A drone's nose hatch closes on the lower half of the nose, and this part inside its tip must hold a magnet, 10 mm across and 3 mm thick, that keeps it shut. The magnet sits 26 mm behind the nose's tip and faces its partner across a 0.3 mm gap, centred on the joint plane. The part also anchors a 2.5 mm cord that stops the open hatch: the cord crosses sideways 29 mm behind the tip and 14 mm above the joint, is knotted, and may snatch with 50 N. The hatch's inside is doubly curved, about 30 mm high at 17 mm behind the tip and 47 mm at 34 mm. It is outdoors, and 60 a year are needed.

The top of this block must follow a doubly curved shell closely enough to be bonded to it. Printed in nylon powder, that surface costs nothing extra, and 60 a year don't pay for a mould.

The block is 16 mm wide and 17 mm long, just enough to surround the magnet: about 3 mm of nylon remains at each side and behind it, and 4 mm ahead. The pocket is 10.2 mm wide and 3.1 mm deep, which leaves room for glue with the magnet flush. The face stands 0.15 mm above the joint plane, this half's share of the gap.

The cord's hole is 2.7 mm and runs straight across, with its knot against the side. There are 9 mm of nylon between hole and pocket. The cord pulls along its hole, so a knot 5 mm across presses up to 50 N on a ring of π/4 × (5² − 2.7²) = 13.9 mm², which is 3.6 MPa. Where the cord turns down at the hole's other end, it bears on a length of about its own width: 50/(2.5 × 2.5) = 8 MPa. Printed nylon stands about 45 MPa.

CAD program (build123d, mm):

```python
"""Hatch block. The origin lies on the joint plane, 930 mm behind the nose's tip; y runs aft and z up."""

import functools
import math
from bisect import bisect
from build123d import *

POD_WALL = 1.5
PARTING = 368  # height of the widest line, where the moulds part
POD_DRAFT = 2.6
POD_ROWS = [  # y, half width, belly z, deck z, shoulder radius, bilge radius
    (-930, 0, PARTING, PARTING, 60, 90),
    (-915, 34, 337, 398, 55, 85),
    (-880, 57, 306, 430, 42, 80),
    (-820, 77, 268, 459, 26, 72),
    (-745, 91, 241, 478, 18, 66),
    (-600, 107, 222, 502, 20, 63),
    (-420, 115, 216, 520, 22, 60),
    (-200, 116, 214, 523, 22, 60),
    (50, 115, 214, 522, 22, 60),
    (250, 112, 225, 519, 22, 58),
    (370, 103, 249, 516, 20, 54),
    (490, 87, 295, 512, 18, 48),
]
NOSE, NOSE_JOINT, POD_END = POD_ROWS[0][0], -745, 462
MAGNET, MAGNET_Y, MAGNET_GAP = (10, 3), -904, 0.3  # a pair keeps the nose hatch shut
STAY_D = 2.5
NOSE_STAY_Y = -901
NOSE_STAY_Z = (382, 338)
BOND = 0.1  # glue line
X = Vector(1, 0, 0)
Y = Vector(0, 1, 0)
sin, cos, tan = (lambda a, f=f: f(math.radians(a)) for f in (math.sin, math.cos, math.tan))


def aim(origin, z_dir, x_dir=None):
    return Plane(origin, x_dir=x_dir, z_dir=z_dir).location


def between(rows, t):
    """The row at t, on curves that pass through the given rows and never overshoot them."""
    rates = [[(v - u) / (b[0] - a[0]) for u, v in zip(a, b)] for a, b in zip(rows, rows[1:])]
    slopes = [rates[0], *([2 * p * q / (p + q) if p * q > 0 else 0 for p, q in zip(a, b)] for a, b in zip(rates, rates[1:])), rates[-1]]
    k = min(max(bisect([r[0] for r in rows], t) - 1, 0), len(rows) - 2)
    h = rows[k + 1][0] - rows[k][0]
    u = (t - rows[k][0]) / h
    return [(1 + 2 * u) * (1 - u) ** 2 * a + u * (1 - u) ** 2 * h * p + u * u * (3 - 2 * u) * b + u * u * (u - 1) * h * q for a, b, p, q in zip(rows[k], rows[k + 1], slopes[k], slopes[k + 1])]


def steps(first, last, count):
    return [first + (last - first) * k / count for k in range(count + 1)]


def block(x, y, z):
    """A box from its three ranges."""
    return Solid.make_box(x[1] - x[0], y[1] - y[0], z[1] - z[0], Plane((x[0], y[0], z[0])))


def rod(diameter, start, end):
    way = Vector(end) - Vector(start)
    return Solid.make_cylinder(diameter / 2, way.length, Plane(start, z_dir=way))


def cut(solid, *cutters):
    with BuildPart() as part:
        add(solid)
        for cutter in cutters:
            add(cutter, mode=Mode.SUBTRACT)
    return part.part


POD_CURVES = [(math.sqrt(y - NOSE), w, high - PARTING, PARTING - low, shoulder, bilge) for y, w, low, high, shoulder, bilge in POD_ROWS]


def pod_size(y, wall=0.0):
    """Half width, height above and depth below the parting, shoulder and bilge radius at y, a wall inside the skin."""
    size = between(POD_CURVES, math.sqrt(y - NOSE))[1:]
    for column in range(3 if wall else 0):
        low, high = 0, POD_CURVES[-1][0]
        for _ in range(30):
            q = (low + high) / 2
            here = between(POD_CURVES, q)[column + 1]
            slope = math.atan2((between(POD_CURVES, q + 1e-4)[column + 1] - here) / 1e-4, 2 * q)
            low, high = (q, high) if NOSE + q * q + wall * math.sin(slope) < y else (low, q)
        size[column] = here - wall * math.cos(slope)
    return [*size[:3], size[3] - wall, size[4] - wall]


def pod_edges(size, side, skirt=0.0):
    """The section above (1) or below (-1) the parting, in XY: drafted sides, round corners and a flat."""
    half, high, radius = size[0], size[2 - (side > 0)], size[4 - (side > 0)]
    wide = lambda h: half - h * tan(POD_DRAFT)
    rx, rz = 0.94 * wide(high) * math.tanh(radius / (0.94 * wide(high))), 0.94 * high * math.tanh(1.2 * radius / (0.94 * high))
    left = [Vector(x, side * h) for x, h in ((wide(-skirt), -skirt), (wide(high - rz), high - rz), (wide(high), high), (wide(high) - rx, high))]
    a, b, c, d, e, f, g, h = left + [Vector(-p.X, p.Y) for p in left[::-1]]
    corner = lambda *p: Edge.make_bezier(*p, weights=[1, cos(45), 1])
    return [Edge.make_line(a, b), corner(b, c, d), Edge.make_line(d, e), corner(e, f, g), Edge.make_line(g, h), Edge.make_line(h, a)]


def station(y):
    """A section's place in the pod, whose origin lies on the parting at y = 0."""
    return aim((0, y, 0), -Y, X)


@functools.cache
def pod_half(side, wall=0.0, nose=False, slimmer=0.0):
    """The solid above or below the parting; with a wall, the room inside, which reaches past the parting."""
    tip = NOSE + wall
    ys = [tip + q * q for q in steps(0.4, math.sqrt(NOSE_JOINT + 25 - tip), 16)] if nose else [NOSE_JOINT + k * (POD_END - NOSE_JOINT) / 35 for k in range(-1, 36)] + [POD_END + 25]
    sizes = [(half - slimmer, *rest) for half, *rest in (pod_size(y, wall) for y in ys)]
    return Solid.make_loft([Wire(pod_edges(size, side, 12 * bool(wall))).moved(station(y)) for size, y in zip(sizes, ys)])


NOSE_BLOCK_HALF = {1: 8, -1: 10}
side = 1
last = MAGNET_Y + 8

body = pod_half(side, POD_WALL + BOND, True) & block((-NOSE_BLOCK_HALF[side], NOSE_BLOCK_HALF[side]), (NOSE + (4 if side < 0 else 17), last), sorted((side * MAGNET_GAP / 2, side * 100)))
stay = Vector(0, NOSE_STAY_Y, NOSE_STAY_Z[side < 0] - PARTING)

result = cut(body, rod(MAGNET[0] + 2 * BOND, (0, MAGNET_Y, 0), (0, MAGNET_Y, side * (MAGNET_GAP / 2 + MAGNET[1] + BOND))), rod(STAY_D + 2 * BOND, stay - X * 20, stay + X * 20))
```
